- Stiffens the open edge of an aircraft's nose hatch and carries its latch and hinge parts.
- It lies in the hatch's closing plane, inside a thin shell about 1 m long and 0.52 m wide. The shell is glued round its edge and ends level with its underside.
- Datum: a point on the centre line near the front edge; "along" runs aft in the plane.
- Seal: a foam strip 10 mm wide, glued to a fixed ring below, presses up at 5 kPa. It lies about 7 mm in from this ring's edge at the front and 1 mm in halfway along. From about 600 mm along it runs out past the edge, and at the aft end it lies wholly outside. It needs a flat face to press on all round.
- Latch hooks: two 5 mm aluminium plates stand below it, at 60 mm along on the centre line, and at 945 mm along, 24 mm to port.
- Hinge plates: two 10 mm aluminium plates stand on top, 40 mm to each side, from 63 to 89 mm along.
- With the hatch shut, the upper front corner of the cargo box stands up through the middle, 380 mm wide and from 540 to 740 mm along. The hatch is lifted by hand, so mass counts.
- 24 a year.

The seal pushes with about 5 kPa x 10 mm x 2.4 m = 120 N, spread round the edge, while the latches hold at only two points. Ring and shell together have to carry that from one latch to the other without weighing down the hatch. The ring can't do it alone: a 14 x 3 mm band, 900 mm long and held fast at both ends, would sag by 0.05 N/mm x 900^4 / (384 x 69,000 x 31.5) = 39 mm. It relies on the deep shell glued round its edge.

I cut it in one piece from 3 mm 6061 sheet by laser. It stays flat, needs no tool, and the alloy can be welded to the hooks and hinge plates. A ring bent from strip would need a joint and would be hard to keep level.

Along the sides the band is 14 mm wide, enough to back the seal as far as about 600 mm along. It widens where parts stand on it: a 90 mm wide tongue at the front reaches to 95 mm along, for both hinge plates and the front hook, and the aft end is solid from 926 mm for the other hook. The rest stays open for the cargo.

Further aft the ring alone can't back the whole seal. The shell leans in there and the ring's square edge has to stay inside it, so the seal runs out past the ring, by about 10 mm at the aft end, which is its full width. The shell is glued on with the hatch shut, when epoxy in the gap would stick to the seal. So once that glue has set, I have the hatch opened and the gap between the shell and the ring's edge, up to 6 mm wide, filled from below with thickened epoxy, flush with the underside. The seal then presses on that and on the edge of the 2 mm shell, which is cut at a slant and is about 4.5 mm wide at the aft end: 6 + 4.5 = 10.5 mm, just enough for the 10 mm that lie outside the ring.

CAD program (FreeCAD, mm):

```python
"""Rim ring. X runs to port, Y aft in the closing plane and Z up; the datum is the origin, 3.4 mm below the ring's underside."""

import math
import FreeCAD as App
import Part
from FreeCAD import Vector

SNUG = 0.05
LINES = [(0, 0, 0, 0), (60, 106, 138, -58), (250, 218, 304, -125), (550, 284, 465, -195), (1000, 300, 611, -227), (1500, 278, 677, -140),
         (2000, 235, 659, 25), (2500, 181, 595, 178), (3000, 130, 530, 268), (3500, 88, 480, 318), (3900, 56, 446, 350)]
FULLNESS = 0.1
SKIN = 2
SILL_AT, SILL_SLOPE, SILL_MIDDLE = (0, 120, -75), 41, 500
SILL = App.Placement(Vector(*SILL_AT), App.Rotation(Vector(1, 0, 0), SILL_SLOPE))  # the plane in which the hatch closes
RIM_T = 3
SILL_LAND = 14
SILL_LIP = 95
RIM_LIP = 34
RIM_AFT_LIP = 926
SEAL_SHUT = 3.4
HINGE_X = 40
CARRIER_T = 10
Y = Vector(0, 1, 0)
Z = Vector(0, 0, 1)


def sin(degrees):
    return math.sin(math.radians(degrees))


def cos(degrees):
    return math.cos(math.radians(degrees))


def arcs(points):
    """A chain of arcs through an odd number of points."""
    return [Part.Arc(*points[i:i + 3]).toShape() for i in range(0, len(points) - 2, 2)]


def oval_point(half, bottom, top, angle, full=FULLNESS):
    s, c = sin(angle), cos(angle)
    return half * s * (1 + full * c * c), (top + bottom) / 2 - (top - bottom) / 2 * c * (1 + full * s * s)


fair_lines = Part.BSplineCurve()
fair_lines.interpolate(Points=[Vector(*row[1:]) for row in LINES], Parameters=[math.sqrt(row[0]) for row in LINES])


def loft_point(root, angle):
    """The outer surface at station root squared; angle 0 is the belly, 180 the crown."""
    half, top, bottom = fair_lines.value(root)
    x, z = oval_point(half, bottom, top, angle)
    return Vector(x, root * root, z)


def skin_point(root, angle, wall):
    """The same, a wall further in. Its sections stay flat and lie one wall further aft."""
    point = loft_point(root, angle)
    if root > 0:
        along = loft_point(root + 0.001, angle) - point
        around = loft_point(root, angle + 0.01) - loft_point(root, angle - 0.01)
        out = along.cross(around).normalize()
        if out.dot(Vector(sin(angle), 0, -cos(angle))) <= 0:
            out = out * -1
        point = point - Vector(out.x, 0, out.z) * (wall * (1 + out.y) / (1 - out.y ** 2))
    return point + Y * wall


def skin_face(start, end, wall, beyond=0):
    first, last = (math.sqrt(max(y - wall, 0)) for y in (start, end))
    count = max(12, round((last - first) / 1.5))
    angles = [-beyond + (180 + 2 * beyond) * j / 24 for j in range(25)]
    grid = [[skin_point(first + (last - first) * i / count, a, wall) for a in angles] for i in range(count + 1)]
    surface = Part.BSplineSurface()
    surface.approximate(grid, 3, 5, 2, 0.02)
    return surface


def on_skin(surface, origin, direction):
    """Where a line from inside meets the skin."""
    points = Part.Line(origin, origin + direction).intersectCS(surface)[0]
    hits = [Vector(p.X, p.Y, p.Z) for p in points]
    hits = [p for p in hits if (p - origin).dot(direction) > 0]
    return min(hits, key=lambda p: (p - origin).Length)


def lining(level, thick, angles):
    """Points, in a plate's own plane, of the outline that just fits inside the skin."""
    surface = skin_face(0, 1200, SKIN + SNUG, 10)
    starts = [SILL.multVec(Vector(0, SILL_MIDDLE, level + face * thick / 2)) for face in (-1, 1)]
    points = []
    for angle in angles:
        flat = Vector(cos(angle), sin(angle), 0)
        direction = SILL.Rotation.multVec(flat)
        reach = min((on_skin(surface, s, direction) - s).Length for s in starts)
        points.append(flat * reach)
    return points


def set_in(points, band):
    """The same outline a band further in; it starts and ends on the centre line."""
    ring = [Vector(-points[1].x, points[1].y, 0), *points, Vector(-points[-2].x, points[-2].y, 0)]
    return [p + Z.cross((b - a).normalize()) * band for a, p, b in zip(ring, ring[1:], ring[2:])]


def both_sides(points):
    edges = arcs(points) + arcs([Vector(-p.x, p.y, 0) for p in reversed(points)])
    return Part.Face(Part.Wire(edges))


def spread(half, height, count=32):
    """Angles that share out an oval's half evenly."""
    return [math.degrees(math.atan2(-height * cos(180 * i / count), half * sin(180 * i / count))) for i in range(count + 1)]


def sill_outline(level, thick):
    return [p + Y * SILL_MIDDLE for p in lining(level, thick, spread(290, SILL_MIDDLE, 48))]


def make_rim_ring():
    """Where the shell leans in, the gap outside its edge is filled with thickened epoxy, flush underneath, to back the seal."""
    edge = sill_outline(SEAL_SHUT + RIM_T / 2, RIM_T)
    plate = both_sides(edge).extrude(Z * RIM_T)
    opening = both_sides(set_in(edge, SILL_LAND)).extrude(Z * RIM_T)
    opening = opening.common(Part.makeBox(800, RIM_AFT_LIP - RIM_LIP, RIM_T, Vector(-400, RIM_LIP, 0)))
    width = 2 * HINGE_X + CARRIER_T
    hinge_land = Part.makeBox(width, SILL_LIP - SILL_LAND, RIM_T, Vector(-width / 2, SILL_LAND, 0))
    ring = plate.cut(opening.cut(hinge_land))
    return ring.translated(Z * SEAL_SHUT)


result = make_rim_ring()
Part.show(result)
```
